In a planting linkage that turns 20 times a minute, this crank moves the top of a sprung link. It sits on a 17 mm shaft with two flats 13 mm apart, which stands 11.5 mm past the spacer that locates the crank, and is held by a 22 mm washer on the shaft's end; 60 mm from the shaft's axis, in line with the flats, it holds a pin with a 15.9 mm spigot. The link pushes with up to 800 N at a point 33 mm out from the spacer, there must be no play that would upset the timing, and 72 are needed each year for work in wet soil.

At right angles to the crank, 800 N on 60 mm makes 48 N m. I cut the crank from 12 mm S235 plate by laser. It then stands 0.5 mm past the shaft's end, so the washer clamps it and not the shaft.

The shaft hole is broached 0.03 mm under the shaft's size, for a light press fit without play. At 48 N m the edges of the flats bear about 210 MPa, close to the plate's yield, but only when a stone compresses the link. This is the crank's weak spot and has to be tested.

The outline tapers from a 20 mm radius round the shaft to 15 mm round the pin, where 7 mm of metal remains beside the 16 mm bore. The pin is welded in from behind. Opposite it, a sector of 44 mm radius balances about 70% of the crank's own arm; pin and link stay unbalanced, which does no harm at 20 turns a minute. Crank and pin are zinc plated together.

The model, in build123d:

```python
"""Upper crank."""

import math
from build123d import *

UPPER_R = 60
CRANK_T = 12
PIN_HOLE = 16
JOURNAL = 17
FLATS = 13
FLATS_GRIP = 0.03
CUT = Mode.SUBTRACT


def polar(r, angle, about=(0, 0)):
    return about[0] + r * math.cos(math.radians(angle)), about[1] + r * math.sin(math.radians(angle))


def heading(a, b):
    return math.degrees(math.atan2(b[1] - a[1], b[0] - a[0]))


def wraps(wheels):
    """For wheels (centre, radius) in anticlockwise order: the angles at which a belt meets and leaves each."""
    leave = [heading(a, b) - math.degrees(math.acos((r - s) / math.dist(a, b))) for (a, r), (b, s) in zip(wheels, wheels[1:] + wheels[:1])]
    return [(leave[k - 1], leave[k - 1] + (leave[k] - leave[k - 1]) % 360) for k in range(len(wheels))]


def holes(d, points, mode=CUT):
    with Locations(*points):
        Circle(d / 2, mode=mode)


def band(wheels, grow=0, mode=Mode.ADD):
    """The area that a taut belt round these wheels encloses, in the open sketch."""
    turns = wraps(wheels)
    with BuildSketch(mode=Mode.PRIVATE) as shape:
        with BuildLine():
            for k, ((centre, r), (a, b)) in enumerate(zip(wheels, turns)):
                ThreePointArc(*(polar(r + grow, t, centre) for t in (a, (a + b) / 2, b)))
                after, s = wheels[(k + 1) % len(wheels)]
                Line(polar(r + grow, b, centre), polar(s + grow, b, after))
        make_face()
    add(shape.sketch, mode=mode)


def sector(r0, r1, a, b, mode=Mode.ADD):
    with BuildSketch(mode=Mode.PRIVATE) as shape:
        with BuildLine():
            for r in (r0, r1):
                ThreePointArc(*(polar(r, t) for t in (a, (a + b) / 2, b)))
            for t in (a, b):
                Line(polar(r0, t), polar(r1, t))
        make_face()
    add(shape.sketch, mode=mode)


def flatted_hole(play=-FLATS_GRIP):
    """The crankshaft's section with its two flats; cranks and sprockets are broached to a light press fit."""
    with BuildSketch(mode=Mode.PRIVATE) as shape:
        Circle((JOURNAL + play) / 2)
        Rectangle(2 * JOURNAL, FLATS + play, mode=Mode.INTERSECT)
    add(shape.sketch, mode=CUT)


throw = UPPER_R
weight = 44

with BuildPart() as part:
    with BuildSketch():
        band([((0, 0), 20), ((throw, 0), 15)])
        sector(12, weight, 115, 245)
        flatted_hole()
        holes(PIN_HOLE, [(throw, 0)])
    extrude(amount=CRANK_T)

result = part.part
```
